- The last piece before the weld on a laser head: it lets out the beam and the purge gas, and takes the spatter. Operators replace it by hand.
- Datum: the end face of the tube it screws into, Ø18, with an M12×1 thread 10 mm deep.
- The weld pool lies 32.5 mm below the datum. The tip should stop 7 to 10 mm above the pool.
- Beam envelope, weaving included: Ø7.6 at 8 mm above the datum, falling to Ø5.7 near the tip.
- Filler wire up to 1.6 mm thick runs to the pool from one side, 33° above the horizontal, and must pass under the tip.
- Strong heat and reflected laser light.
- 300 a year for new machines.

Copper carries heat away quickly, reflects much of the stray laser light, and spatter does not stick to it readily. It is left bare.

The nozzle stands 24 mm below the tube, which puts its tip 8.5 mm above the pool. A straight 8 mm bore clears the beam's widest point, 7.6 mm at the top of the thread, and is simple to drill.

Outside it tapers from 17 mm at the joint to 13 mm at the tip. There the wire's axis passes 3.8 mm from the tip's chamfered edge, so a 1.6 mm wire has about 3 mm of air.

The M12×1 thread sits behind a 2 mm relief, so the shoulder closes on the tube and the gas leaves only at the tip. The wall in that relief is 1.2 mm, the weakest place. The part is turned from bar in two chuckings.

The model, in OpenSCAD:

```openscad
// Nozzle. The tip lies at z = 0, and the datum, the tube's end face, at z = 24; z points up, away from the weld.

$fn = 96;

NOZZLE = 24;
BORE = 4;
TIP = 6.5;
SHOULDER = 8.5;
THREAD = 6;
TIP_CHAMFER = 0.5;
THREAD_CHAMFER = 0.7;

taper = [SHOULDER - TIP, NOZZLE];

// The outline is in (radius, z); the tip's chamfer is measured along the taper.
module nozzle() {  // M12 x 1
    rotate_extrude()
        polygon([
            [BORE, 0],
            [TIP - TIP_CHAMFER, 0],
            [TIP, 0] + TIP_CHAMFER * taper / norm(taper),
            [SHOULDER, NOZZLE],
            [5.2, NOZZLE],
            [5.2, NOZZLE + 2],
            [THREAD, NOZZLE + 2],
            [THREAD, NOZZLE + 8 - THREAD_CHAMFER],
            [THREAD - THREAD_CHAMFER, NOZZLE + 8],
            [BORE, NOZZLE + 8]
        ]);
}

nozzle();
```
